Inside a mechanical horse's neck, two 30 mm square bars run up side by side with a 10 mm gap. They end 277 mm behind and 90 mm below the pin on which the head nods, and rise forward at 70 degrees. A piece has to carry that 15 mm pin from the bars and hold it from turning. At the pin it has 11 mm of room between bushes, shims included. A return spring's post, on an M6 screw, stands 115 mm straight behind the pin. The head's rubber stops meet the piece 63 mm from the pin and 20 mm to either side of its centreline, and bend it with about 80 N m when both reins are pulled hard, rising to about 100 N m at the bars. One per horse, 40 a year.

A flat plate suits the narrow gap: 10 mm thick, it fills the space between the bars and leaves 1 mm for shims at the pin. It has no play there, so the bars are clamped against it before they are welded. I cut it from S355 by laser.

It has a knee. The lower leg follows the bars and laps 65 mm between them; the upper leg runs 292 mm to the pin. Both are 40 mm wide, so the plate stands 5 mm proud of each bar's edge, which makes room for a fillet weld. The same width puts the edges where the rubber stops meet them. Where the plate leaves the bars, 100 N m over 10 x 40² / 6 = 2,667 mm³ gives 38 MPa.

A short ear carries the spring's post in a 6.6 mm hole. The pin's bore is finished after welding, with an M4 set screw from the upper edge to keep the pin from turning.

The part in CadQuery (millimetres):

```python
"""Blade. From between the neck bars to the poll, the head's pin, which is its origin.

It lies flat here: x points forward, y up, and z to the horse's right.
"""

import math
import cadquery as cq

LEAD_IN = 0.5
CLEAR = {3: 3.4, 4: 4.5, 5: 5.5, 6: 6.6, 8: 9, 10: 11}
NECK_ROOT = (145, 1390)
NECK_SLANT = 20
POLL = (565, 1785)
YOKE_FRONT = 39
PIVOT = 15
NECK_BAR_LENGTH = 310
NECK_BAR_TURN = 50
BLADE, BLADE_HALF, BLADE_LAP = 10, 20, 70
POLL_SPRING_ENDS = ((-115, 0), (-22, 82))


def polar(radius, angle):
    return radius * math.cos(math.radians(angle)), radius * math.sin(math.radians(angle))


def belted(*discs):
    """A plate with the outline that a band makes round discs (x, y, radius), given counter-clockwise."""
    runs = []
    for (ax, ay, ar), (bx, by, br) in zip(discs, discs[1:] + discs[:1]):
        turn = math.atan2(by - ay, bx - ax) - math.acos((ar - br) / math.hypot(bx - ax, by - ay))
        runs.append([(x + r * math.cos(turn), y + r * math.sin(turn)) for x, y, r in ((ax, ay, ar), (bx, by, br))])
    outline = cq.Workplane("XY").moveTo(*runs[0][0])
    for run, following in zip(runs, runs[1:] + runs[:1]):
        outline = outline.lineTo(*run[1]).tangentArcPoint(following[0], relative=False)
    return outline.close().extrude(BLADE)


def on_bars(along, origin=(0, 0)):
    """A point of the neck bars in the side view."""
    yoke_x, yoke_y = polar(YOKE_FRONT, NECK_SLANT)
    bar_x, bar_y = polar(along, NECK_SLANT + NECK_BAR_TURN)
    return NECK_ROOT[0] + yoke_x + bar_x - origin[0], NECK_ROOT[1] + yoke_y + bar_y - origin[1]


foot, knee, ear = on_bars(NECK_BAR_LENGTH - BLADE_LAP + BLADE_HALF + 5, POLL), on_bars(NECK_BAR_LENGTH, POLL), POLL_SPRING_ENDS[0]
BLADE_ANGLE = math.degrees(math.atan2(knee[1], knee[0]))

blade = (
    belted((*foot, BLADE_HALF), (*knee, BLADE_HALF))
    .union(belted((*knee, BLADE_HALF), (0, 0, BLADE_HALF)))
    .union(belted((*ear, 10), (*polar(math.hypot(*ear), BLADE_ANGLE), 14)))
    .faces(">Z")
    .workplane(origin=(0, 0, BLADE))
    .cskHole(PIVOT, PIVOT + 2 * LEAD_IN, 90)
    .pushPoints([ear])
    .hole(CLEAR[6])
)
drill = cq.Workplane("XZ", origin=(0, BLADE_HALF, BLADE / 2)).circle(4 / 2).extrude(BLADE_HALF)

result = blade.cut(drill)
```
